- Closes the rear of a welded vacuum chamber and holds its pump port. One per oven, 400 a year.
- The chamber is a stainless box, 311 mm square outside and 305 mm inside, with outside corners of 6 mm radius. This part lies against its rear edge and mustn't stand out beyond the box, because insulation is wrapped round both.
- A stainless port tube, 25 mm in diameter, passes through the centre and ends level with the inner face.
- Valves and hose hang on the tube: 30 N, 310 mm behind the inner face, or 9.3 N·m.
- Full vacuum inside, 0.101 MPa, at up to 200 °C.
- Both joints have to be leak-tight. Water and solvent vapour touch the inner face.

The atmosphere pushes on this plate with 0.101 × 305² = 9,400 N, and nothing supports it between the walls. That sets the thickness. As a square plate held at its edges, 6 mm sees 0.308 × 0.101 × 305² / 6² = 80 MPa. At 4 mm it would be 181 MPa, above the 125 to 145 MPa or so at which stainless steel 304 yields at 200 °C.

A flat plate at that thickness needs no ribs, so the part is a plain laser cut. Steel 304 welds to box and tube and resists the vapours.

The outline is 311 mm square with 6 mm corners, the same as the box. It covers the whole rear edge, and the seam can be welded from the vacuum side, which leaves no crevice there to hold vapour.

The hole is 25.4 mm, so the tube slides in with 0.2 mm all round, a gap that the weld can bridge. How this weld bears the 9.3 N·m is still to be tested.

The model, in OpenSCAD:

```openscad
// Chamber back.

$fn = 96;

BORE = 305;
WALL = 3;
BOX = BORE + 2 * WALL;
PLATE = 6;
WELD_GAP = 0.2;
PORT_D = 25;

// The chamber's outline.
module round_chamber() {
    offset(r = 2 * WALL)
        square(BOX - 4 * WALL, center = true);
}

// Sealed to the walls and to the port tube by welds on the vacuum side, and only stitched outside
module back() {
    translate([0, 0, -PLATE])
        linear_extrude(PLATE)
            difference() {
                round_chamber();
                circle(PORT_D / 2 + WELD_GAP);
            }
}

back();
```
